A drone's spray lance tilts about a level axis while high-pressure water passes through the pivot. This part is the pivot. Datum: tilt axis and lance centre line; y runs along the tilt axis.

- Water: 310 bar, with chlorine-based cleaner at times.
- Inlet: a swivel with a 12 mm G1/4 stud, seating at y = -21.
- Lance: G1/4 pipe, square to the axis, sealed on a copper ring (8.2 x 11.5 x 1) at the bottom of its port.
- Bearings: two 12 mm plain bushes between y = 11 and 32, flanges outward.
- Gear: 6 mm wide with an 8 mm square hole, from y = 32.1, held by an M4 screw and washer; 8.5 N m peak.
- The lance swings from 30 degrees up to 90 down, through a slot 24 mm wide. At 90 down, this part rests on a rubber face 10 mm behind the axis.
- Recoil: 110 N along the lance.
- 150 a year.

Pressure, chlorine cleaner and a running journal in one piece call for stainless 316. Most of it is round about the tilt axis, so it is turned from both ends; the lance boss and the square are then milled.

The body is 20 mm across. Round a G1/4 thread at 310 bar that gives 31 x (10² + 6.58²) / (10² - 6.58²) = 78 MPa, well under the yield of soft 316. The boss is 21.8 mm wide and clears the slot. Its lower side lies 10 mm from the lance's line and meets the rubber. Both ports have flat bottoms, so the copper ring seats squarely.

The journal is 11.96 mm, a running fit. The recoil acts beside the bushes and bends it with 110 N x 15.5 mm / 168 mm³ = 10 MPa. Shoulder and gear leave 0.1 mm of play at each flange. The 7.97 mm square carries the torque and is 0.3 mm shorter than the gear, so the washer clamps the gear.

The model, in build123d:

```python
"""Lance hub."""

from functools import cache
from build123d import *

M4 = (4, 0.7, 3.3)
G1_4 = (13.16, 1.337, 11.8)
M4_TAP = (9, 10.5)
LEAD_IN = 0.5
PIPE_BORE = 8
STUD_L = 12
PORT_TAP, PORT_DRILL, PASSAGE_D = STUD_L + 2.1, 16.5, 7.5  # flat-bottomed ports
HUB_BODY_R, HUB_BODY_HALF, HUB_FLAT, HUB_INLET_Y = 10, 10.9, 24, -21
TILT_BUSH, BUSH_FLANGE, JOURNAL_PLAY, END_PLAY = (12, 14, 9), (20, 1), 0.04, 0.1
HUB_SQUARE, SQUARE_PLAY = 8, 0.03
SERVO_PLATE_Y = 12
TILT_BOSS_L = 19
WHEEL_W = 6
WHEEL_Y = SERVO_PLATE_Y + TILT_BOSS_L + BUSH_FLANGE[1] + END_PLAY
HUB_END_Y = WHEEL_Y + WHEEL_W - 0.3
DOWN = (Align.CENTER, Align.CENTER, Align.MAX)


def outline(points, plane=Plane.XY):
    """A polygon; a third number rounds that corner."""
    with BuildSketch(plane) as sketch:
        Polygon(*[p[:2] for p in points], align=None)
        for x, y, radius in (p for p in points if len(p) > 2):
            fillet(sketch.vertices().sort_by_distance((x, y, 0))[0], radius)
    return sketch.sketch


def rounded(length, width, radius, z=0):
    with BuildSketch(Plane.XY.offset(z)) as sketch:
        RectangleRounded(length, width, radius)
    return sketch.sketch


def port(thread):
    """The room of a flat-bottomed pipe port, down from its face."""
    with BuildPart() as room:
        Cylinder(thread[0] / 2, PORT_TAP, align=DOWN)
        Cylinder(thread[2] / 2, PORT_DRILL, align=DOWN)
    return room.part


def journal_profile():
    """Radius and y, from the boss to the wheel's end."""
    journal = (TILT_BUSH[0] - JOURNAL_PLAY) / 2
    return [(journal, HUB_BODY_HALF), (journal, HUB_END_Y - 2 * LEAD_IN), (journal - 2 * LEAD_IN, HUB_END_Y)]


def hub_square():
    return Plane.ZX.offset(WHEEL_Y) * rounded(HUB_SQUARE - SQUARE_PLAY, HUB_SQUARE - SQUARE_PLAY, LEAD_IN)


def lance_boss():
    with BuildSketch(Plane.XZ) as sketch:
        Circle(HUB_BODY_R)
        Rectangle(HUB_FLAT, 2 * HUB_BODY_R, align=(Align.MIN, Align.CENTER))
        fillet(sketch.vertices().group_by(Axis.X)[-1], 2)
    return sketch.sketch


@cache
def make_lance_hub():
    with BuildPart() as hub:  # the swivel hangs on one end, the wheel sits on the other
        revolve(outline([(0, HUB_INLET_Y), (HUB_BODY_R, HUB_INLET_Y), (HUB_BODY_R, HUB_BODY_HALF), *journal_profile(), (0, HUB_END_Y)]), Axis.Y)
        with BuildPart(mode=Mode.SUBTRACT):
            extrude(Plane.ZX.offset(WHEEL_Y) * rounded(2 * HUB_BODY_R, 2 * HUB_BODY_R, LEAD_IN), WHEEL_W)
            extrude(hub_square(), WHEEL_W, mode=Mode.SUBTRACT)
        extrude(lance_boss(), HUB_BODY_HALF, both=True)
        with Locations(Pos(0, HUB_INLET_Y, 0) * Rot(X=90)):  # ISO 1179-1 port
            add(port(G1_4), mode=Mode.SUBTRACT)
            Hole(PIPE_BORE / 2, PIPE_BORE / 2 - HUB_INLET_Y)
        with Locations(Pos(HUB_FLAT, 0, 0) * Rot(Y=90)):
            add(port(G1_4), mode=Mode.SUBTRACT)
            Hole(PASSAGE_D / 2, HUB_FLAT)
        with Locations(Pos(0, HUB_END_Y, 0) * Rot(X=-90)):
            Hole(M4[0] / 2, M4_TAP[0])
            Hole(M4[2] / 2, M4_TAP[1])
    return hub.part


result = make_lance_hub()
```
